Battery and camera ride below the hub of a photography quadcopter, on a carrier that hangs from four posts. Design that carrier.

- The posts end in M2.5 threads at the corners of a 49.5 mm square. Screws with 4.5 mm heads come from below.
- It carries 0.7 kg, and 21 N in a landing at 3 g.
- The battery is held by straps up to 30 mm wide, and must be able to lie lengthwise, or crosswise if it is short.
- The landing legs pass on both sides, 41 mm from the middle. Front and rear are free.
- Every gram counts against the airframe's limit.
- The yearly need is 2,000.

Four posts share 21 N, about 5 N each, so strength is no worry and the outline can shrink to what the posts need. That is a 55 mm square, which leaves 2.75 mm from each hole's centre to the edge, enough to seat a 4.5 mm head. It also stays 13 mm clear of the legs.

I rout it from 1.6 mm carbon-epoxy sheet. All four sides have the same strap slot, 35 x 2 mm, so a 30 mm strap fits with the battery either way round.

Inside the slots I leave crossed webs that run to the posts, and open the rest: four three-cornered windows and an oval in the middle. Between a window and its slot 2.5 mm of sheet remains. Each web has a 14 x 1.2 mm slit, so a 1 mm cutter is needed. The windows' tips are rounded to 1.1 mm.

CAD program (build123d, mm):

```python
"""Lower deck."""

from build123d import *

SHEET = 1.6
POST_HOLE = 2.7
ARM_ANGLES = (45, 135, 225, 315)
ROUTER_R = 1.1  # the cutter rounds the tips of the windows
DECK, DECK_CORNER_R, DECK_SLOT_W, FINE_SLOT_W = 55, 2.5, 2, 1.2
LOWER_SLOT_AT, LOWER_SLOT_L = 22, 35
LOWER_RAY_AT, LOWER_RAY_L = 15.5, 14
LOWER_APEX, LOWER_BASE, LOWER_BASE_W = 10, 18.5, 20
LOWER_OVAL_W, LOWER_OVAL_L, LOWER_OVAL_R = 9, 17, 3
POST_AT = 35  # on the arms' lines


def on_arms(radius):
    """One place on each arm's line."""
    return PolarLocations(radius, len(ARM_ANGLES), ARM_ANGLES[0])


with BuildSketch() as window:
    Polygon((LOWER_APEX, 0), (LOWER_BASE, -LOWER_BASE_W / 2), (LOWER_BASE, LOWER_BASE_W / 2), align=None)
    fillet(window.vertices(), ROUTER_R)
with BuildSketch() as oval:
    with BuildLine():
        for side in (-1, 1):
            ThreePointArc((0, -LOWER_OVAL_L / 2), (side * LOWER_OVAL_W / 2, 0), (0, LOWER_OVAL_L / 2))
    make_face()
    fillet(oval.vertices(), LOWER_OVAL_R)
with BuildPart() as deck:
    with BuildSketch():
        RectangleRounded(DECK, DECK, DECK_CORNER_R)
        with on_arms(POST_AT):
            Circle(POST_HOLE / 2, mode=Mode.SUBTRACT)
        # Battery strap slots
        with PolarLocations(LOWER_SLOT_AT, 4):
            SlotOverall(LOWER_SLOT_L, DECK_SLOT_W, rotation=90, mode=Mode.SUBTRACT)
        # Windows between the crossed webs, and a slit in each web
        add(oval.sketch, mode=Mode.SUBTRACT)
        with PolarLocations(0, 4):
            add(window.sketch, mode=Mode.SUBTRACT)
        with on_arms(LOWER_RAY_AT):
            SlotOverall(LOWER_RAY_L, FINE_SLOT_W, mode=Mode.SUBTRACT)
    extrude(amount=SHEET)

result = deck.part
```
